The cable conduit of a robot arm must turn freely where it enters the arm, or it would twist as the elbow swings. This part joins the conduit's fitting to a ball bearing. Heights are from the top of the arm's 2 mm panel.

- Bearing 6809: 45 mm bore, 7 mm wide, from −9 to −2. Its inner ring is 51.5 mm outside.
- Panel opening above it: 53 mm.
- Conduit fitting: M36×1.5 male thread, 11 mm long, seated at +3 and tightened to 6 N m on the bench, so the part must be held against turning.
- All wires and air tubes pass through the middle.
- A snap ring, 43.8 × 48.4 × 1.5 mm, holds the part from below; nothing may reach under −14.
- Slow swings of up to ±150°, light loads.
- 600 a year.

The bore has to be as large as the fitting allows, so the part is a thin ring, turned from 6061 tube. Journal, snap-ring groove and thread are cut in one chucking and run true to each other.

A 44.98 mm journal slides into the bearing. Above it a 49 mm rim rests on the inner ring, clear of the outer one and of the 53 mm opening, and rises to +3 as the fitting's seat. Below the bearing a groove 1.6 mm wide takes the 1.5 mm snap ring. Between its floor and the thread's 36 mm outside diameter 3.9 mm of wall remains. The journal ends at −13.5, which leaves 2.9 mm of shoulder under the ring.

Two flats, 46 mm apart, are milled on the rim for a spanner while the fitting is tightened. At 46 mm they miss the journal and leave its full round surface to the bearing.

CAD program (OpenSCAD, mm):

```openscad
// Swivel spindle.

$fn = 192;
eps = 0.01;

FITTING_THREAD = 36;
SHEET_T = 2;
SWIVEL_BEARING = [45, 58, 7, 51.5];
SPINDLE_PROUD = 3;
CIRCLIP = [43.8, 48.4, 1.5];
RING_PLAY = 0.1;  // along a snap ring's groove
SWIVEL_FLOOR = -SHEET_T - SWIVEL_BEARING[2];
SPINDLE_START = SWIVEL_FLOOR - 4.5;
SPINDLE_D = SWIVEL_BEARING[0] - 0.02;
FLANGE_D = 49;
EDGE = 0.4;  // lead-in chamfer on every edge
SPINDLE_FLATS = 46;  // for the spanner that holds it while the conduit fitting is tightened

module spindle() {
    bore = FITTING_THREAD / 2;
    journal = SPINDLE_D / 2;
    flange = FLANGE_D / 2;

    rotate_extrude()
        polygon([
            [journal - EDGE, SPINDLE_START],
            [journal, SPINDLE_START + EDGE],
            [journal, -SHEET_T],
            [flange - EDGE, -SHEET_T],
            [flange, -SHEET_T + EDGE],
            [flange, SPINDLE_PROUD - EDGE],
            [flange - EDGE, SPINDLE_PROUD],
            [bore + EDGE, SPINDLE_PROUD],
            [bore, SPINDLE_PROUD - EDGE],
            [bore, SPINDLE_START + EDGE],
            [bore + EDGE, SPINDLE_START]
        ]);
}

module flats() {
    translate([-SPINDLE_FLATS, -SPINDLE_FLATS / 2, SPINDLE_START - 1])
        cube([2 * SPINDLE_FLATS, SPINDLE_FLATS, SPINDLE_PROUD - SPINDLE_START + 2]);
}

module circlip_groove() {
    width = CIRCLIP[2] + RING_PLAY;

    translate([0, 0, SWIVEL_FLOOR - width])
        difference() {
            cylinder(d = 50, h = width);
            translate([0, 0, -eps])
                cylinder(d = CIRCLIP[0], h = width + 2 * eps);
        }
}

difference() {
    intersection() {
        spindle();
        flats();
    }
    circlip_groove();
}
```
